The buggy carries a dummy spare wheel flat above its rear deck, and we need the tyre. It never rolls, but it is the highest thing on the car and lands first when the car flips.

Heights are from the tyre's underside. The moulded rim has a groove from 18 to 20, with a floor 32.8 mm across. Below the groove is a ramped flange of 34.8 mm, and above it a lip of 37.4 mm that ends at 22.8. The tyre must push on by hand, stay on without glue and hide the rim's edge. A 24 mm deck post stands inside, up to 6.

Cage rails pass on both sides, 59 mm apart, and a cross tube lies 0.8 mm below the underside. Sun, dirt and knocks; 60,000 a year.

A soft skin is enough for a tyre that only has to look right and take a blow, so it is hollow, open below and moulded in TPE. The tread wall is nearly 3 mm thick and the upper sidewall 2 mm.

At 57 mm across it leaves 1 mm to each rail. A 2 mm thick bead with a 32 mm hole fits the rim's groove. It stretches by 9% to pass the 34.8 mm flange, then settles at 2.5% stretch on the groove's floor, which keeps it tight without glue. The sidewall stands up round the rim's lip and hides its edge.

The mould parts at a raised band round the tread, 10 mm up, where the seam hardly shows. Above it are 20 blocks that run over the shoulder to 24 mm, and below it 60 narrow ribs. Ribs and blocks both draw away from the band, so the tread needs no slides. For that the blocks run right down into the band, which ends at 12 mm: if they started at 13.4, the upper mould half's steel in that gap would catch 0.9 mm deep under every block. Their flat faces start 0.1 mm inside the band's edge, as their corners would otherwise overhang it by nearly 0.1 mm. The soft bead is pulled off the core.

The part in CadQuery (millimetres):

```python
"""Spare tyre. It lies on its side, from z = 0 up."""

import cadquery as cq

SPARE_R = 28.5
SPARE_H = 24
SPARE_SEAM = 10
SPARE_BEAD = 19
SPARE_LUGS = 20


def turned(profile):
    """A revolve of (radius, height) corners about the z axis."""
    return cq.Workplane("XZ").polyline(profile).close().revolve(360, (0, 0, 0), (0, 1, 0))


def blocks(profile, half_width, count):
    """A ring of blocks, each a (radius, height) outline extruded to both sides."""
    block = cq.Workplane("XZ").polyline(profile).close().extrude(half_width, both=True).val()
    return cq.Workplane("XY").polarArray(0, 0, 360, count).eachpoint(lambda loc: block.moved(loc))


r, h, seam = SPARE_R - 1, SPARE_H - 1, SPARE_SEAM
tyre = turned([(r - 2.6, 0), (r - 1.2, 0), (r, 2.5), (r + 0.2, seam), (r - 0.1, h - 3), (r - 2.4, h), (SPARE_BEAD + 1.6, h), (SPARE_BEAD, h - 1), (SPARE_BEAD - 0.2, h - 3), (SPARE_BEAD - 3, h - 3),
               (SPARE_BEAD - 3, h - 5), (SPARE_BEAD + 1.6, h - 5), (SPARE_BEAD + 2.2, h - 2), (r - 3.2, h - 2), (r - 2.8, h - 4)])
# the blocks run down into the band, and their corners stay inside its edge, so that the upper mould half lifts off
tyre = tyre.union(blocks([(r - 1, seam + 1), (SPARE_R - 0.1, seam + 1), (SPARE_R - 0.2, h - 2.2), (r - 2, SPARE_H), (r - 4.6, SPARE_H), (r - 5.2, h - 1), (r - 1.5, h - 2)], 2.1, SPARE_LUGS))
tyre = tyre.union(turned([(r - 1, seam), (SPARE_R, seam), (SPARE_R, seam + 2), (r - 1, seam + 2)]))
tyre = tyre.union(blocks([(r - 1, 3), (SPARE_R - 0.4, 3), (SPARE_R - 0.2, seam), (r - 1, seam)], 0.9, 3 * SPARE_LUGS))

result = tyre
```
